Fixed column of a table-top robot arm; it houses the drive that turns everything above. Datum: centre of its underside, x forward, z up, mm.

- Below: flat plate with M12 threads at (±90, ±90) and 8 mm dowels, 9 high, at (58, −101) and (−58, 101).
- Above: reducer flange on z = 205, body 115 across and 32.5 deep, twelve M5 on 132. The turning link starts at z = 206, radius 115.
- Motor: 80 square, 127 long, shaft up, axis x = −75. The top of its slotted plate bears at z = 144, with M6 screws at (−20, ±66) and (−56, ±52). It must be fitted and belted by hand.
- Stop pin at (−131, 0): spigot 28 × 30 below z = 180. An overrun puts 21 kN sideways on it, 28 above that.
- Leads enter at the rear through a removable panel, 120 × 157, its lower edge at z = 31, with six M4 at y = ±55 and z = 44, 110 and 175. An M4 earth screw faces it at (−146, −41), z = 50.
- A sheet cover 208 across closes the underside, with eight M4 on 198; with gasket and screw heads it is 5 thick and must not touch the plate.
- Zero mark: a 6 mm pin at (−136, −52), and in line with it a 4 mm notch that meets one in the turning link.
- Tipping 600 N m, twist 2.75 kN m. Splashes. 300 a year, light.

A hollow column with a rear room, at 300 a year, suits sand casting round one core. A356 in T6 keeps it light. With a 6 mm wall the column sees about 3 MPa from tipping and 10 MPa from the overrun's twist beside the rear window, which opens the section; a closed tube would see 6 MPa.

The deck under the reducer is 14 mm thick, enough for M5 threads 10 mm deep. The motor hangs from four cast posts, and a 186 mm opening in the floor lets motor, belt and hands in from below. A pocket in the floor's rim clears the motor's tail.

The rear box gives the leads room and a flat face for the panel. Its roof holds the stop pin in a boss 52 mm wide, which a 12 mm rib ties to both side walls. The pin stands in a 30 × 44 mm well, so that it has length to bend.

The foot thins with the casting's draft from 24 mm beside the column to 22 at its ends, and is faced to 20 at the bolts. One dowel enters a reamed hole, the other a slot that points at it, so small pitch errors do not jam.

CAD program (CadQuery, mm):

```python
"""Base."""

import math
import cadquery as cq

CENTRE = (0, 0)
DRAFT = 1.5
LEAD_IN = 0.5
DRILL_POINT = 140
PLAY = 0.03
TIGHT = 0.02
PITCH = {4: 0.7, 5: 0.8, 6: 1, 8: 1.25}
CLEAR = {12: 13.5}
WAYS = {"+X": (1, 0, 0), "-X": (-1, 0, 0), "+Y": (0, 1, 0), "-Y": (0, -1, 0), "+Z": (0, 0, 1), "-Z": (0, 0, -1)}
NOTCH, NOTCH_RUN = 4, 10


def ring(pcd, count, centre=CENTRE, start=0):
    turns = [math.radians(start + 360 * k / count) for k in range(count)]
    return [(centre[0] + pcd / 2 * math.cos(t), centre[1] + pcd / 2 * math.sin(t)) for t in turns]


def grid(us, vs):
    return [(u, v) for u in us for v in vs]


def polar(centre, radius, angle):
    return ring(2 * radius, 1, centre, angle)[0]


J1_UNIT_BODY, J1_UNIT_PCD, J1_UNIT_SCREWS, J1_UNIT_SCREW = 115, 132, 12, 5
FOOT_X, FOOT_Y, FOOT_T, FOOT_CORNER, FOOT_PITCH, FOOT_SEAT = 105, 112, 24, 16, 180, 20
BASE_R_LOW, BASE_R_TOP, BASE_HEIGHT, BASE_WALL = 110, 114.5, 205, 6
DECK, FLOOR, FLOOR_OPENING, FLOOR_RECESS = 191, 14, 186, 5.5  # the deck's underside, the floor's top, its opening and the recess under it
BOX_BACK, BOX_WALL = -166, 8
# each section of the rear box: x, z from and to, y from and to, squareness
REAR_BOX = ((BOX_BACK, 25, 193, -66, 66, 0.95), (-162, 22, 199, -72, 72, 0.95), (-150, 21, 202, -75, 75, 0.95),
            (-96, 20, 203, -76, 76, 0.95), (-80, 20, 203, -79, 79, 0.95), (-58, 20, 203, -90, 90, 0.95))
REAR_WINDOW = (-49, 49), (42, 177)
FOOT_RELIEFS = ((-50, -10), (10, 50))
FOOT_RELIEF_DEPTH = 3
J1_MOTOR, J1_MOTOR_FACE, J1_PLATE_T, J1_POST = (-75, 0), 138, 6, 15
J1_RELIEF, J1_RELIEF_FLOOR = 60, 9.5  # cast into the floor's rim, under the motor's encoder
FOOT_BLEND = 10
STOP_AT = (-131, 0)
STOP_TOP = 221
MARK_AT = (-136, -52)
STOP_SEAT = 180
STOP_SPIGOT = 30
STOP_SPIGOT_D = 28
STOP_WELL = (30, 44)
STOP_BOSS, STOP_BOSS_END, STOP_RIB, STOP_RIB_END = ((-149.5, -113), (-26, 26)), 147, 12, 155
MARK_ANGLE = math.degrees(math.atan2(MARK_AT[1], MARK_AT[0]))

# Holes: kind, way, level, points, diameter, depth
FOOT_BOLTS = grid((-FOOT_PITCH / 2, FOOT_PITCH / 2), (-FOOT_PITCH / 2, FOOT_PITCH / 2))
FOOT_HOLES = ("drill", "-Z", 0, FOOT_BOLTS, CLEAR[12], FOOT_T)
FOOT_SPOTS = ("spot", "+Z", FOOT_T + 2, FOOT_BOLTS, 24.5, FOOT_T + 2 - FOOT_SEAT)
FOOT_DOWELS, FOOT_SLOT_RUN = [(58, -101), (-58, 101)], 2  # the first enters a hole, the second a slot that points at that hole
FOOT_DOWEL_D, FOOT_DOWEL_DEPTH = 8 + PLAY, 11
FOOT_DOWEL_HOLE = ("ream", "-Z", 0, FOOT_DOWELS[:1], FOOT_DOWEL_D, FOOT_DOWEL_DEPTH)
FOOT_SLOT_ANGLE = math.degrees(math.atan2(FOOT_DOWELS[1][1], FOOT_DOWELS[1][0]))
FOOT_SIDE_POINTS = [(-40, 11), (40, 11)]
FOOT_SIDE_TAPS = ("tap", "-Y", -FOOT_Y, FOOT_SIDE_POINTS, 8, 9)
FOOT_SIDE_PIN = ("ream", "-Y", -FOOT_Y, [(0, 11)], 4, 3)
BOTTOM_RECESS = ("spot", "-Z", 0, [CENTRE], 209, FLOOR_RECESS)
BOTTOM_TAPS = ("tap", "-Z", FLOOR_RECESS, ring(198, 8, start=22.5), 4, FLOOR - FLOOR_RECESS + 2)
J1_POST_END = J1_MOTOR_FACE + J1_PLATE_T
J1_POST_POINTS = [(-20, -66), (-20, 66), (-56, -52), (-56, 52)]
J1_POST_TAPS = ("tap", "-Z", J1_POST_END, J1_POST_POINTS, 6, 13)
J1_SEAT = ("seat", "+Z", BASE_HEIGHT, [CENTRE], J1_UNIT_BODY + PLAY, BASE_HEIGHT - DECK + 1)
J1_TAPS = ("tap", "+Z", BASE_HEIGHT, ring(J1_UNIT_PCD, J1_UNIT_SCREWS), J1_UNIT_SCREW, 10)
STOP_BORE = ("seat", "+Z", STOP_SEAT, [STOP_AT], STOP_SPIGOT_D, STOP_SPIGOT)
STOP_VENT = 22  # cored through the boss; it lets the air out under the spigot
MARK_HOLE = ("ream", "+Z", BASE_HEIGHT, [MARK_AT], 6 - TIGHT, 12)  # its pin stands in line with the zero notches of base and turning link, and locates the holder of a 4 mm key that enters both
PANEL_TAPS = ("tap", "-X", BOX_BACK, grid((-55, 55), (44, 110, 175)), 4, 10)
STUD_BOSS = 12
BASE_EARTH_AT, BASE_EARTH_LEVEL = (-41, 50), -146
BASE_EARTH_TAP = ("tap", "-X", BASE_EARTH_LEVEL, [BASE_EARTH_AT], 4, 9)
BASE_EARTH_SPOT = ("spot", "-X", BASE_EARTH_LEVEL - 2, [BASE_EARTH_AT], STUD_BOSS + 2, 2)


def on(way, level, at):
    """A place on a face, with z out of it."""
    u, v = at
    origin = {"X": (level, u, v), "Y": (u, level, v), "Z": (u, v, level)}[way[1]]
    return cq.Location(cq.Plane(origin, (0, 1, 0) if way[1] == "X" else (1, 0, 0), WAYS[way]))


def block(x, y, z):
    """A box from its three ranges."""
    return cq.Workplane("XY", origin=(x[0], y[0], z[0])).box(x[1] - x[0], y[1] - y[0], z[1] - z[0], centered=False)


def rods(start, end, points, d):
    """Upright round bars."""
    return cq.Workplane("XY", origin=(0, 0, start)).pushPoints(points).circle(d / 2).extrude(end - start)


def bevelled(profile):
    """A profile's corners; one with a third number is chamfered by that much."""
    out = []
    for a, b, c in zip(profile[-1:] + profile, profile, profile[1:] + profile[:1]):
        here = cq.Vector(*b[:2])
        out += [(here + (cq.Vector(*p[:2]) - here).normalized() * b[2]).toTuple()[:2] for p in (a, c)] if len(b) > 2 else [b]
    return out


def turned(profile):
    """A round piece, from (radius, z)."""
    return cq.Workplane("XZ").polyline(bevelled(profile)).close().revolve(360, (0, 0, 0), (0, 1, 0))


def pilot_drill(kind, d, depth):
    """Diameter and full depth of the drill that goes before a tap or reamer."""
    if kind == "tap":
        return round((d - PITCH[d]) / 0.05) * 0.05, depth + 3 * PITCH[d]
    return round(d - 0.2, 1), depth + 0.8


def cutters(kind, way, level, points, d, depth):
    r = d / 2
    profile = [(0, 0), (r, 0), (r, -depth), (0, -depth)]
    if kind in ("tap", "ream"):
        pilot, reach = pilot_drill(kind, d, depth)
        profile[3:] = [(pilot / 2, -depth), (pilot / 2, -reach), (0, -reach - pilot / 2 / math.tan(math.radians(DRILL_POINT / 2)))]
    if kind == "seat":
        profile[1:2] = [(r + LEAD_IN, 0), (r, -LEAD_IN)]
    cutter = turned(profile).val()
    return cq.Workplane("XY").newObject([cutter.moved(on(way, level, point)) for point in points])


def quarter(half, high, full):
    """Control points of a quarter section, from the parting line to the middle of a side: an ellipse at full = 0, nearly square at 1."""
    ellipse = [(1, 0), (1, 0.331), (0.866, 0.631), (0.631, 0.866), (0.331, 1), (0, 1)]
    square = [(1, 0), (1, 0.8), (1, 1), (1, 1), (0.8, 1), (0, 1)]
    lean = min(math.tan(math.radians(DRAFT)) * abs(high), 0.1 * abs(half)) * min(1, 3 * full)
    blend = [(a + (c - a) * full, b + (d - b) * full) for (a, b), (c, d) in zip(ellipse, square)]
    return [(u * (half - math.copysign(lean, half) * v), v * high) for u, v in blend]


def section(s, u0, u1, y0, y1, full):
    """The control points of the four quarters of the box's section at s."""
    mid, half = (u0 + u1) / 2, (u1 - u0) / 2
    quarters = [quarter(half, y1, full), quarter(-half, y1, full)[::-1], quarter(-half, y0, full), quarter(half, y0, full)[::-1]]
    return [[cq.Vector(s, y, mid + u) for u, y in q] for q in quarters]


def section_wire(quarters):
    return cq.Wire.assembleEdges([cq.Edge.makeBezier(q) for q in quarters])


def slopes(rows):
    """How fast each number changes at each row, on curves that never overshoot."""
    rates = [[(v - u) / (b[0] - a[0]) for u, v in zip(a, b)] for a, b in zip(rows, rows[1:])]
    return [rates[0], *([2 * p * q / (p + q) if p * q > 0 else 0 for p, q in zip(a, b)] for a, b in zip(rates, rates[1:])), rates[-1]]


def skin(form, wall=0):
    """The rear box's outer body, lofted from section to section without a kink; with a wall, the room inside it."""
    rows = [[r[0], *(r[i] + wall * math.hypot(1, m[i]) * (1 if i % 2 else -1) for i in range(1, 5)), r[5]] for r, m in zip(form, slopes(form))]
    here, ahead = [[section(*(v + step * m for v, m in zip(r, rate))) for r, rate in zip(rows, slopes(rows))] for step in (0, 0.01)]
    faces = [cq.Face.makeFromWires(section_wire(quarters)) for quarters in (here[0], here[-1])]
    for k in range(len(rows) - 1):
        lead = (rows[k + 1][0] - rows[k][0]) / 3 / 0.01
        wires = []
        for t in (step / 6 for step in range(7)):
            quarters = [
                [p * (1 - t) ** 3 + (p + (dp - p) * lead) * (3 * t * (1 - t) ** 2)
                 + (q - (dq - q) * lead) * (3 * t ** 2 * (1 - t)) + q * t ** 3 for p, dp, q, dq in zip(*spans)]
                for spans in zip(here[k], ahead[k], here[k + 1], ahead[k + 1])
            ]
            wires.append(section_wire(quarters))
        faces += [face for face in cq.Solid.makeLoft(wires).Faces() if face.geomType() != "PLANE"]
    return cq.Workplane(obj=cq.Solid.makeSolid(cq.Shell.makeShell(faces)))


def around(centre, size):
    return [(c - s / 2, c + s / 2) for c, s in zip(centre, size)]


def base_body():
    slope = (BASE_R_TOP - BASE_R_LOW) / BASE_HEIGHT
    column = turned([(0, 0), (BASE_R_LOW, 0), (BASE_R_TOP, BASE_HEIGHT), (0, BASE_HEIGHT)])
    lean = FOOT_Y * math.tan(math.radians(1.1))
    side, top = FOOT_Y + 1, FOOT_T + 1
    low = top - side * math.tan(math.radians(DRAFT))
    foot = cq.Workplane("YZ").polyline([(-side, -4), (side, -4), (side, low), (0, top), (-side, low)]).close().extrude(FOOT_X + 2, both=True)
    plan = [(-FOOT_X + lean, -FOOT_Y), (FOOT_X - lean, -FOOT_Y), (FOOT_X, 0), (FOOT_X - lean, FOOT_Y), (-FOOT_X + lean, FOOT_Y), (-FOOT_X, 0)]
    plan = cq.Workplane("XY").polyline(plan).close().extrude(50).edges("|Z").edges("<Y or >Y").fillet(FOOT_CORNER)
    toe, wall = FOOT_T - 2.5, BASE_R_LOW + slope * (FOOT_T + FOOT_BLEND) - 0.1
    reach = FOOT_BLEND * (1 - math.sqrt(0.5))
    blend = (
        cq.Workplane("XZ")
        .moveTo(0, FOOT_SEAT - 2)
        .lineTo(wall + FOOT_BLEND, FOOT_SEAT - 2)
        .lineTo(wall + FOOT_BLEND, toe)
        .threePointArc((wall + reach, toe + reach), (wall, toe + FOOT_BLEND))
        .lineTo(0, toe + FOOT_BLEND)
        .close()
        .revolve(360, (0, 0, 0), (0, 1, 0))
    )
    return column.union(foot.union(blend).intersect(plan)).union(skin(REAR_BOX))


def base_room():
    inner = [r - BASE_WALL for r in (BASE_R_LOW, BASE_R_TOP)]
    column = turned([(0, -1), (FLOOR_OPENING / 2, -1), (FLOOR_OPENING / 2, FLOOR), (inner[0], FLOOR, 2), (inner[1], DECK, 5), (0, DECK)])
    box = skin(REAR_BOX, BASE_WALL).intersect(block((BOX_BACK + BOX_WALL, 0), (-100, 100), (0, DECK - 2)))
    window = block((BOX_BACK - 1, BOX_BACK + BOX_WALL + 1), *REAR_WINDOW).edges("|X").fillet(8)
    posts = rods(J1_POST_END - 2, BASE_HEIGHT, J1_POST_POINTS, J1_POST)
    pad_end = FLOOR_OPENING / 2 - 2
    pads = cq.Workplane("XZ", origin=(0, -pad_end, 0)).pushPoints(FOOT_SIDE_POINTS).circle(17 / 2).extrude(FOOT_Y + 5 - pad_end)
    (y, z), r = BASE_EARTH_AT, STUD_BOSS / 2
    stud = block((BASE_EARTH_LEVEL - 2, BASE_EARTH_LEVEL + 14), (y - r, y + r), (FLOOR, z + r)).edges("|X").fillet(r - 0.5)
    boss = block(*STOP_BOSS, (STOP_BOSS_END, BASE_HEIGHT)).edges("|Z").fillet(12)
    well = block(*around(STOP_AT, [size + 2 * BASE_WALL for size in STOP_WELL]), (STOP_SEAT - BASE_WALL, BASE_HEIGHT)).edges("|Z").fillet(12)
    rib = block((STOP_AT[0] - STOP_RIB / 2, STOP_AT[0] + STOP_RIB / 2), (-BASE_R_LOW, BASE_R_LOW), (STOP_RIB_END, BASE_HEIGHT)).edges("|Y").fillet(4)
    room = column.union(box).union(window).union(rods(J1_RELIEF_FLOOR, 2 * FLOOR, [J1_MOTOR], J1_RELIEF))
    room = room.cut(posts).cut(pads).cut(stud).cut(boss).cut(well).cut(rib)
    return room.union(rods(STOP_BOSS_END - 1, STOP_SEAT, [STOP_AT], STOP_VENT))


J1_POST_SPOTS = ("spot", "-Z", J1_POST_END - 3, J1_POST_POINTS, J1_POST + 3, 3)
BASE_HOLES = [BOTTOM_RECESS, FOOT_HOLES, FOOT_DOWEL_HOLE, BOTTOM_TAPS, J1_POST_SPOTS, J1_POST_TAPS, J1_SEAT, J1_TAPS, FOOT_SPOTS,
              STOP_BORE, MARK_HOLE, PANEL_TAPS, BASE_EARTH_SPOT, BASE_EARTH_TAP, FOOT_SIDE_TAPS, FOOT_SIDE_PIN]

base = base_body().cut(base_room())
for relief in FOOT_RELIEFS:
    base = base.cut(block(relief, (-2 * FOOT_Y, 2 * FOOT_Y), (-1, FOOT_RELIEF_DEPTH)))
base = base.cut(block(*around(STOP_AT, STOP_WELL), (STOP_SEAT, STOP_TOP)).edges("|Z").fillet(STOP_WELL[0] / 2 - 1))
for holes in BASE_HOLES:
    base = base.cut(cutters(*holes))

foot_slot = (
    cq.Workplane("XY", origin=(*FOOT_DOWELS[1], 0))
    .slot2D(FOOT_SLOT_RUN + FOOT_DOWEL_D, FOOT_DOWEL_D, FOOT_SLOT_ANGLE)
    .extrude(FOOT_DOWEL_DEPTH)
)
notch = (
    cq.Workplane("XY", origin=(*polar(CENTRE, 112 + (NOTCH + NOTCH_RUN) / 2, MARK_ANGLE), BASE_HEIGHT - 5))
    .slot2D(NOTCH_RUN + NOTCH, NOTCH, MARK_ANGLE)
    .extrude(5 + 3)
)
base = base.cut(foot_slot).cut(notch)

result = base
```
